To set the slack of a washing robot's track, an M5 jack screw in the sliding rear axle pushes against a fixed stop on the outside of a 6.35 mm aluminium plate, one per track and 600 a year. The stop is held at one M6 thread in that plate. From this thread as datum, the screw comes from the rear with its axis 7 mm off the plate, the axle's block comes as near as 18.8 mm and stands 14 mm off the plate, and nothing may stand out farther than the block. At peak drive the screw pushes with about 440 N, and water and grit reach everything.

The push acts 7 mm off the plate, so it tries both to slide the stop and to tip it: 440 × 7 = 3.1 N m. A plain bush under an M6 screw resists both. With about 5 kN of preload, friction holds some 750 N, and a foot of 6.5 mm radius, inside its chamfer, holds 32.5 N m.

The bush is 14 mm across and 10 high. The M5 screw's end reaches to 9.5 mm off the plate, so all of it lands on metal, and with a button head of 3.3 mm the stack is 13.3 high, below the block. Being round, it has no wrong way to be fitted, and it leaves nearly 12 mm to the block at its nearest.

It is turned and parted off from 303 bar, with a 6.6 mm bore and 0.5 mm chamfers. Stainless keeps the screw's point from digging in as it would in aluminium.

The model, in build123d:

```python
"""Tension post."""

from build123d import *

CLEAR = {3: 3.4, 4: 4.5, 5: 5.5, 6: 6.6, 8: 9}
STUB_D = 14
STUB_H = 10
STUB_STEPS = [(STUB_D, STUB_H, 0.5)]


def outline(points, plane=Plane.XY):
    return plane * Face(Wire.make_polygon([Vector(*p) for p in points]))


def stepped(start, steps, bore=False):
    """Radius and height of each corner along a shaft or a bore; a step's chamfer breaks its free edges, but not those of a groove."""
    points, way = [], -1 if bore else 1
    grooves = [k for k in range(1, len(steps) - 1) if all(way * (steps[n][0] - steps[k][0]) > 0 for n in (k - 1, k + 1))]
    for k, (d, end, *edge) in enumerate(steps):
        c = edge[0] if edge else 0
        first, last = (c if not 0 <= n < len(steps) or n not in grooves and way * (d - steps[n][0]) > 2 * c else 0 for n in (k - 1, k + 1))
        points += [(d / 2 - way * first, start)] * bool(first) + [(d / 2, start + first), (d / 2, end - last)] + [(d / 2 - way * last, end)] * bool(last)
        start = end
    return points


def half_section(outside, inside=None):
    inside = inside or [(0, outside[0][1]), (0, outside[-1][1])]
    return outline(outside + inside[::-1], Plane.XZ)


with BuildPart() as p:
    revolve(half_section(stepped(0, STUB_STEPS), stepped(0, [(CLEAR[6], STUB_H)], True)), Axis.Z)

result = p.part
```
